Two folding blades of a drone propeller are held between a hub below and this part above.

- Blade pivots: bolts with 7.94 mm shoulders, 32 mm either side of the shaft's axis, put in from above. They must turn and slide freely here.
- Disc springs, 16 mm across, sit under the bolt heads and press on this part with about 140 N each.
- Blade eyes below are 26 mm across, with nylon washers between.
- Four M3 cap screws, heads 5.5 mm across, on a 23 mm circle at 45 degrees to the line of the pivots, fix the finished propeller to its motor. They and their key must pass through from above.
- Each blade pulls outward with about 2,350 N at top speed; this part takes half.
- Exposed to rain and spray.
- Make 1,600 a year.

Without an upper support each blade would pull on a bolt held at one end, bending it. A plate above puts the bolt in double shear, and 1,175 N at each pivot remains for it to carry.

That is a flat tension link, so I laser-cut it from 3 mm 7075-T6. The ends are 26 mm wide. Across a pivot (26 - 8) x 3 = 54 mm² is left, which gives 22 MPa. The middle swells to a 34 mm disc, so that the section through the screw passages is nearly as strong.

Those passages are 6 mm: a 5.5 mm screw head drops through and clamps the hub below, not this plate. The propeller can therefore be assembled and balanced first.

A laser edge is too rough and uncertain for a pivot, so the two 8 mm holes are cut small and reamed in a jig. Each has a 0.5 mm lead-in on top, where the bolt enters.

Bare 7075 pits in rain and spray, so the plate is anodised black after reaming. A 10 µm coat narrows each hole by about 0.01 mm, which still leaves the 7.94 mm shoulders 0.05 mm of play.

The model, in build123d:

```python
"""Hub plate."""

import math
from build123d import *

LEAD_IN = 0.5
BLADE_PIVOT_D = 8
BLADE_AT = 32
ROOT_D = 26
HUB_CAP_T = 3
HUB_DISC = 34
HUB_PCD = 23
HUB_COUNTERBORE = (6, 7)


def sin(angle):
    return math.sin(math.radians(angle))


def cos(angle):
    return math.cos(math.radians(angle))


def circle_of(diameter, count, start=0):
    return [(diameter / 2 * cos(start + 360 * k / count), diameter / 2 * sin(start + 360 * k / count)) for k in range(count)]


HUB_SCREWS = circle_of(HUB_PCD, 4, 45)
Z = Vector(0, 0, 1)
ON_BASE = (Align.CENTER, Align.CENTER, Align.MIN)


def lead_in(at, along, diameter):
    with Locations(Plane(at, z_dir=along)):
        Cone(diameter / 2 + LEAD_IN, diameter / 2, LEAD_IN, align=ON_BASE, mode=Mode.SUBTRACT)


def hub_plan():
    with BuildSketch() as plan:
        SlotCenterToCenter(2 * BLADE_AT, ROOT_D)
        Circle(HUB_DISC / 2)
        fillet([v for v in plan.vertices() if abs(v.X) < HUB_DISC / 2], 10)
    return plan.sketch


with BuildPart() as cap:
    with BuildSketch():
        add(hub_plan())
        with Locations(*HUB_SCREWS):  # the balanced propeller is screwed on as one
            Circle(HUB_COUNTERBORE[0] / 2, mode=Mode.SUBTRACT)
        with Locations((-BLADE_AT, 0), (BLADE_AT, 0)):
            Circle(BLADE_PIVOT_D / 2, mode=Mode.SUBTRACT)
    extrude(amount=HUB_CAP_T)
    for x in (-BLADE_AT, BLADE_AT):
        lead_in((x, 0, HUB_CAP_T), -Z, BLADE_PIVOT_D)

result = cap.part
```
